Dusty air passes up through a panel filter into this cover, and a 4.7 kg fan on its top draws the air out. The cover stands on a steel floor over a 322 × 498 mm opening, the long side across the machine, and is held by M6 threads on a 250 × 548 mm grid. Frame posts allow 584 mm across and 344 mm lengthwise. Inside, a filter shaker rises 155 mm above the floor and its frame is 490 mm wide. The fan has a 110 mm inlet, four M5 screws on a 250 mm circle at 45° to the machine's axis, and up to 1.1 kPa of suction. The total height must stay under 200 mm. Separate end plates close the two ends. Production is 200 a year.

Suction and the fan's weight press on the top with about 180 + 46 N. Even if only the 504 mm width carried that, 15 N·m over the 330 mm³ left beside the inlet gives 46 MPa. Sheet 3.04 mm thick in aluminium 5052 is enough, and it doesn't rust in damp dust.

One blank with four bends of 4 mm inner radius makes the top, both side walls and both feet, so no seam runs along the air space. The inside is 162 mm high, about 7 mm over the shaker, and 504 mm wide, 7 mm clear of its frame on each side.

The feet reach 288 mm from the middle, 4 mm short of the posts, with four 6.6 mm holes.

The top has the 110 mm inlet and four 6.4 mm holes for clinch nuts. The fan can then be screwed on from above after the hood is in place, when nobody can hold a nut inside.

The part in build123d (millimetres):

```python
"""Filter hood."""

import math
from build123d import *

SIDES = (-1, 1)  # right, left
CUT = Mode.SUBTRACT
Z = Vector(0, 0, 1)


def polar(r, degrees):
    return r * math.cos(math.radians(degrees)), r * math.sin(math.radians(degrees))


def circle_of(diameter, count, first=0):
    return [polar(diameter / 2, first + 360 * k / count) for k in range(count)]


def drill(places, diameter, depth):
    """Holes that reach depth to either side of each place."""
    with Locations(places):
        Cylinder(diameter / 2, 2 * depth, mode=CUT)


def outline(*corners):
    """A polygon of (u, v) or (u, v, radius) corners."""
    with BuildSketch() as shape:
        Polygon(*[c[:2] for c in corners], align=None)
        for u, v, *radius in corners:
            if radius:
                fillet(shape.vertices().sort_by_distance((u, v))[0], *radius)
    return shape.sketch if shape.sketch.face().normal_at().Z > 0 else Sketch([-shape.sketch.face()])


T3 = 3.04
TUBE = 25.4
CLEAR = {3: 3.4, 4: 4.5, 5: 5.5, 6: 6.6, 8: 9, 10: 11}
CLINCH_HOLE = 6.4


def bent(points, t, r):
    """The section of a strip of thickness t along its centre line, with inner radius r unless a point gives its own."""
    line, inner = [Vector(p[:2]) for p in points], [p[2] if len(p) > 2 else r for p in points]
    runs = [(b - a).normalized() for a, b in zip(line, line[1:])]
    lefts, rights = [], []
    for k, p in enumerate(line):
        a, b = runs[max(k - 1, 0)], runs[min(k, len(runs) - 1)]
        shift = Z.cross(a + b) * (t / 2 / (1 + a.dot(b)))
        radii = [(), ()] if k in (0, len(runs)) else [(inner[k],), (inner[k] + t,)][::1 if a.cross(b).Z > 0 else -1]
        lefts.append((*tuple(p + shift)[:2], *radii[0]))
        rights.append((*tuple(p - shift)[:2], *radii[1]))
    return outline(*rights, *lefts[::-1])


RAIL_Y = 305
FRAME_IN = RAIL_Y - TUBE / 2
FILTER_BOX = (330, 510, 165)
FILTER_BOLTS = (250, 548)


def grid(size, middle=(0, 0)):
    return [(middle[0] + a * size[0] / 2, middle[1] + b * size[1] / 2) for a in SIDES for b in SIDES]


FAN_BOLTS = 250

(length, width, high), t = FILTER_BOX, T3
y, foot = width / 2 - t / 2, FRAME_IN - 4
with BuildPart() as hood:
    extrude(Plane.YZ * bent([(-foot, t / 2), (-y, t / 2), (-y, high - t / 2), (y, high - t / 2), (y, t / 2), (foot, t / 2)], t, 4), length / 2 - t, both=True)
    drill([(0, 0, high)], 110, 2 * t)
    drill([(x, y, high) for x, y in circle_of(FAN_BOLTS, 4, 45)], CLINCH_HOLE, 2 * t)
    drill(grid(FILTER_BOLTS), CLEAR[6], 2 * t)

result = hood.part
```
